- Final gear of an industrial gearbox: takes 62 Nm from a pinion and gives the output shaft 245 Nm at 55 rpm.
- Pinion: 17 teeth, module 1.5, 20° pressure angle, 12.24° right-hand helix, profile shift +0.3, 40 mm wide. Centres 66 mm, ratio close to 4.06.
- Shaft: 40.05 mm seat with a 12 x 8 x 36 key. The wheel sits between a 48 mm collar and a 46 mm spacer, 44 mm apart.
- Fixed ledges stand 58 mm each side of the axis; the wheel passes between them at assembly.
- Tangential tooth force 4.8 kN, thrust 1.0 kN, light shocks.
- Splash-lubricated with mineral oil.
- Annual quantity 3,000.

A ratio of 4.06 on 17 teeth gives 69, which shares no factor with 17. The helix is left-hand at the same angle, and a shift of −0.3 balances the pinion's, so the centres stay at 66 mm. The tip diameter is 108 mm, 4 mm clear of each ledge.

Contact pressure calls for hard flanks, so the steel is 20MnCr5, carburised after hobbing and shaving. The face is 36 mm, 4 mm narrower than the pinion, so it stays in full contact if the shafts sit slightly off.

At 3,000 a year a forged blank makes sense. It has a 20 mm web between hub and rim, 7° of draft and 4 mm radii at the web. The rim keeps 5.6 mm under the tooth roots.

The hub is 60 mm across and 44 mm long, filling the space between collar and spacer. Its keyway runs right through, so it can be broached.

CAD program (CadQuery, mm):

```python
"""Output wheel."""

import cadquery as cq
from math import acos, atan, cos, degrees, pi, radians, sin, tan

CENTRES, PRESSURE_ANGLE, THINNING, SHIFT, TIP_CHAMFER = 66, 20, 0.07, 0.3, 0.8
MODULE_2 = 1.5
TEETH_2 = (17, 69)
HELIX_2 = degrees(acos(MODULE_2 * sum(TEETH_2) / 2 / CENTRES))
FORGE_DRAFT = 7
KEY_PLAY = 0.06

module, teeth, shift, helix, width = MODULE_2, TEETH_2[1], -SHIFT, radians(-HELIX_2), 36
bore, hub_d, length, rim_d, web = 40, 60, 44, 90, 20
key_width, in_hub = 12, 3.3  # DIN 6885; keyways are drawn without their corner radii

# An involute helical gear about z = 0, where a tooth points along X.
r = module * teeth / 2 / cos(helix)
tip = round(r + module * (1 + shift), 2)
angle = atan(tan(radians(PRESSURE_ANGLE)) / cos(helix))
base, root = r * cos(angle), r - module * (1.25 - shift)
half = (pi / 2 + 2 * shift * tan(radians(PRESSURE_ANGLE))) / teeth - THINNING / 2 / r + tan(angle) - angle
twist, corner = degrees(width * tan(helix) / r), 0.3 * module
start = max(base, root + corner)
flank = [
    (q, half - tan(acos(base / q)) + acos(base / q))
    for q in (start + (tip - start) * (k / 4) ** 1.5 for k in range(5))
]
foot = (root, flank[0][1] + corner / root)


def at(place, tooth, side):
    """A point of a tooth's outline, on the lower face of the gear."""
    turn = 2 * pi * tooth / teeth + side * place[1] - radians(twist) / 2
    return cq.Vector(place[0] * cos(turn), place[0] * sin(turn), -width / 2)


edges = []
for k in range(teeth):
    for side in (1, -1):
        involute = cq.Edge.makeSpline([at(p, k, side) for p in flank])
        edges.append(involute)
        edges.append(cq.Edge.makeTangentArc(at(flank[0], k, side), involute.tangentAt(0) * -1, at(foot, k, side)))
    edges.append(cq.Edge.makeThreePointArc(at(flank[-1], k, -1), at((tip, 0), k, 1), at(flank[-1], k, 1)))
    edges.append(cq.Edge.makeThreePointArc(at(foot, k, 1), at((root, 0), k + 0.5, 1), at(foot, k + 1, -1)))

blank = (
    cq.Workplane("XY")
    .cylinder(width + 1, tip + 0.5)
    .edges("%CIRCLE")
    .chamfer(TIP_CHAMFER + 1)
)
gear = (
    cq.Workplane("XY", origin=(0, 0, -width / 2))
    .newObject([cq.Wire.assembleEdges(edges)])
    .toPending()
    .twistExtrude(width, twist)
    .intersect(blank)
)

# The forged hollow between hub and rim, on one side of a wheel.
slope, high = tan(radians(FORGE_DRAFT)), length / 2 + 3
dish = (
    cq.Workplane("XZ")
    .polyline([
        (hub_d / 2 - 3 * slope, high),
        (hub_d / 2 + (length - web) / 2 * slope, web / 2),
        (rim_d / 2 - (width - web) / 2 * slope, web / 2),
        (rim_d / 2 + (high - width / 2) * slope, high),
    ])
    .close()
    .revolve(360, (0, 0, 0), (0, 1, 0))
    .edges("<Z")
    .fillet(4)
)

# An open keyway on the +X side of a bore.
key_slot = cq.Workplane("XY").box(
    bore / 2 + in_hub, key_width + KEY_PLAY, length, centered=(False, True, True)
)

result = (
    gear
    .union(cq.Workplane("XY").cylinder(length, hub_d / 2 + 2))
    .cut(dish)
    .cut(dish.mirror("XY"))
    .faces(">Z")
    .workplane(origin=(0, 0, 0))
    .hole(bore)
    .faces(">Z or <Z")
    .edges(cq.selectors.RadiusNthSelector(0))
    .chamfer(1)
    .cut(key_slot)
)
```
